This compound gear sits in the middle of a small right-angle gearbox and turns freely on the output shaft, 600 rpm faster than the shaft itself. Heights are from the case's split plane.

The shaft's seat is greased acetal, 6.0 mm across at height 5.4 and narrowing downward by 0.6 degrees a side. The output gear's face is at 5.4. Below, a thrust collar 9 mm across has its face at -0.7. The wheel's inward push, about 2 N, passes through this gear to the collar.

A parallel pin stands 11.2 mm away. On it a nylon 9-tooth pinion, shifted +0.3, drives this gear between -0.9 and 3.1. Also on it, a nylon 27-tooth gear, shifted -0.3, is driven by this one between 3.2 and 5.1. Module 0.5, 20 degrees. The stages must reduce 4 to 1 and 1.5 to 1. Torque through the gear is 0.02 N m with the wheel held. We need 40,000 a year.

The ratios give the teeth: 36 for the 9-tooth pinion and 18 for the 27-tooth gear. Shifts of -0.3 and +0.3 cancel those of their partners, so both pairs have the same nominal distance of 11.25 mm; at 11.2 mm they are set in by 0.05 mm.

Acetal, injection moulded, meshes with nylon on both sides. It also runs on an acetal shaft, a poorer pair that depends on the grease.

The large wheel is 2.2 mm thick, from -0.6 to 1.6, well below the 27-tooth gear. The small one continues to 5.3, which leaves 0.1 mm under the output gear and 0.1 mm over the collar. With the wheel held, the small teeth carry 0.02/0.0045 = 4.4 N over 1.9 mm, about 16 MPa.

The bore follows the shaft's taper with 0.12 mm of play, so it also draws off its core pin. It leaves about 1 mm under the small teeth. The gate sits in a dimple 0.5 mm deep at a radius of 6.2 mm, outside the collar, so its stub can't rub.

The part in FreeCAD (millimetres):

```python
"""Second gear. Runs loose on the output shaft."""

from math import acos, cos, pi, radians, sin, tan
import FreeCAD as App
import Part
from FreeCAD import Vector

DRAFT = 0.6
JOURNAL_D = 6
GEAR_PLAY = 0.12
MODULE, PRESSURE_ANGLE, BACKLASH = 0.5, 20, 0.1
SECOND_T = 36
SECOND_PINION_T = 18
PINION_SHIFT = 0.3
SECOND_Z = -0.6
SECOND_W = 2.2
OUTPUT_Z = 5.4
THRUST_GAP = 0.1
SECOND_GATE = 6.2
DIMPLE_D = 2.2
DIMPLE_DEPTH = 0.5


def polar(radius, angle):
    return radius * cos(angle), radius * sin(angle)


def involute(angle):
    return tan(angle) - angle


def half_tooth(teeth, shift, radius):
    """Half the angle that a tooth takes up at that radius."""
    pitch, pressure = MODULE * teeth / 2, radians(PRESSURE_ANGLE)
    thickness = MODULE * (pi / 2 + 2 * shift * tan(pressure)) - BACKLASH / 2
    return thickness / 2 / pitch + involute(pressure) - involute(acos(min(pitch * cos(pressure) / radius, 1)))


def gear_face(teeth, shift=0.0):
    """An involute spur gear with a tooth on +x."""
    pitch = MODULE * teeth / 2
    root, tip = pitch - MODULE * (1.25 - shift), pitch + MODULE * (1 + shift - 0.12 * (shift > 0))
    foot = max(pitch * cos(radians(PRESSURE_ANGLE)), root)
    middle = (foot + tip) / 2
    step = 2 * pi / teeth

    def at(radius, side, tooth):
        angle = tooth * step + side * half_tooth(teeth, shift, max(radius, foot))
        return Vector(*polar(radius, angle), 0)

    edges = []
    for i in range(teeth):
        gap = Vector(*polar(root, (i + 0.5) * step), 0)
        edges += [
            Part.LineSegment(at(root, -1, i), at(foot, -1, i)).toShape(),
            Part.Arc(at(foot, -1, i), at(middle, -1, i), at(tip, -1, i)).toShape(),
            Part.LineSegment(at(tip, -1, i), at(tip, 1, i)).toShape(),
            Part.Arc(at(tip, 1, i), at(middle, 1, i), at(foot, 1, i)).toShape(),
            Part.LineSegment(at(foot, 1, i), at(root, 1, i)).toShape(),
            Part.Arc(at(root, 1, i), gap, at(root, -1, (i + 1) % teeth)).toShape(),
        ]
    return Part.Face(Part.Wire(edges))


def gate_dimple():
    """Sinks the stub of a gate below the face on z = 0."""
    return Part.makeCone(DIMPLE_D / 2, DIMPLE_D / 2 - 0.15, DIMPLE_DEPTH)


def journal(more=0.0):
    """The second gear's seat on the output shaft, with its draft."""
    length = OUTPUT_Z - SECOND_Z + 3 * THRUST_GAP
    radius = (JOURNAL_D + more) / 2
    return Part.makeCone(radius - length * tan(radians(DRAFT)), radius, length, Vector(0, 0, OUTPUT_Z - length))


gear = gear_face(SECOND_T, -PINION_SHIFT).extrude(Vector(0, 0, SECOND_W))
gear.translate(Vector(0, 0, SECOND_Z))
pinion = gear_face(SECOND_PINION_T, PINION_SHIFT).extrude(
    Vector(0, 0, OUTPUT_Z - THRUST_GAP - SECOND_Z - SECOND_W)
)
pinion.translate(Vector(0, 0, SECOND_Z + SECOND_W))
gear = gear.fuse(pinion).removeSplitter()
gear = gear.cut(journal(GEAR_PLAY))
gear = gear.cut(gate_dimple().translated(Vector(SECOND_GATE, 0, SECOND_Z)))

result = gear
Part.show(result)
```
